- Leads 63 A from a contactor blade into a relay's heater, and keeps the blade's push and pull off the heater.
- Datum: rivet axis for height, the lid's inner face for depth (out is toward the contactor).
- Blade: a tab 9 mm square, 2.5 mm thick, lies against one side, 6.3 to 15.3 out; 3 mm rivet at 10.8 out.
- Lid: slot about 2.7 x 9.2 mm, centred on the axis's height, to 4.2 out.
- Housing: socket 2.54 x 5.6 mm at its mouth, centred 0.45 above the axis, from 28.7 in to its floor at 35.5 in.
- Heater: brass tail, 10.5 mm high, 21.3 to 31.8 below the axis, 24.6 to 28.6 in, on the left face. The heater swings beside that face, so nothing may project there.
- A slide passes 4.7 above the axis, just inside the lid.
- The hood's floor outside is 5.9 below the axis and rises 4.5 in 16 mm, starting 7.0 out.
- 300,000 a year.

Heater and blade both lie against upright faces, so this is a flat blank of copper ETP, 2.5 mm thick, with no bends. The leg to the heater is 7.5 mm wide: 63 A / 18.75 mm² = 3.4 A/mm².

Forces on the blade end in the case. A push drives the tang, 6.9 mm long, against the floor of its socket. A pull brings a 1 mm shoulder against the lid, after 0.05 mm of play. Barbs of 0.2 mm on the tang bite into the socket and hold the strap until the lid is on.

The stub is 9 mm high and fits the lid's slot with about 0.1 mm all round. Its outer corners have a 4.4 mm radius, because a square lower corner would run about 0.9 mm into the hood's rising floor. The hole is 3.1 mm, for the rivet.

The upper edge stays 0.2 mm under the slide.

The model, in CadQuery:

```python
"""Line strap. Held by housing and lid, it keeps the forces of mounting from the heater.

The lid's inner face lies at y = 27 and the rivet's axis at z = 47.3; +y is out, +z is up, and the heater's face is at x = 3.2.
"""

import cadquery as cq

WALL = 1.5
BACK = 28.5
LOW_FRONT = -10
LID_IN = BACK - WALL
LOW_IN = LOW_FRONT + WALL
COIL_Z = 15.5
LINE_X, LINE_Y, TANG_Z = (3.2, 5.7), (-1.6, 5.9), (45, 50.5)  # line strap: its faces, its leg and its tang
TAB_Y, TAB_Z, TAB_R = (33.3, 42.3), (42.8, 51.8), 4.4  # where a blade is riveted to its line strap
BLADE_RIVET, BLADE_HOLE = (sum(TAB_Y) / 2, sum(TAB_Z) / 2), 3.1  # as (y, z)
BARB = 0.2
SLIP = 0.05


def line_strap_outline():
    """As (y, z): the leg for the heater, the shoulder inside the lid, the stub for the blade, and the barbed tang."""
    (front, back), (low, high), (under, over) = LINE_Y, TAB_Z, TANG_Z
    shoulder, end, barb = LID_IN - SLIP, TAB_Y[1], LOW_IN + 2.5
    return [(front, COIL_Z), (back, COIL_Z), (back, low - 1), (shoulder, low - 1), (shoulder, low), (end, low), (end, high), (front, high),
            (front, over), (barb, over), (barb, over + BARB), (LOW_IN, over - BARB),
            (LOW_IN, under + BARB), (barb, under - BARB), (barb, under), (front, under)]


strap = (
    cq.Workplane("YZ", origin=(LINE_X[0], 0, 0))
    .polyline(line_strap_outline()).close()
    .moveTo(*BLADE_RIVET).circle(BLADE_HOLE / 2)
    .extrude(LINE_X[1] - LINE_X[0])
    .faces(">Y").edges("|X").fillet(TAB_R)
)

result = strap
```
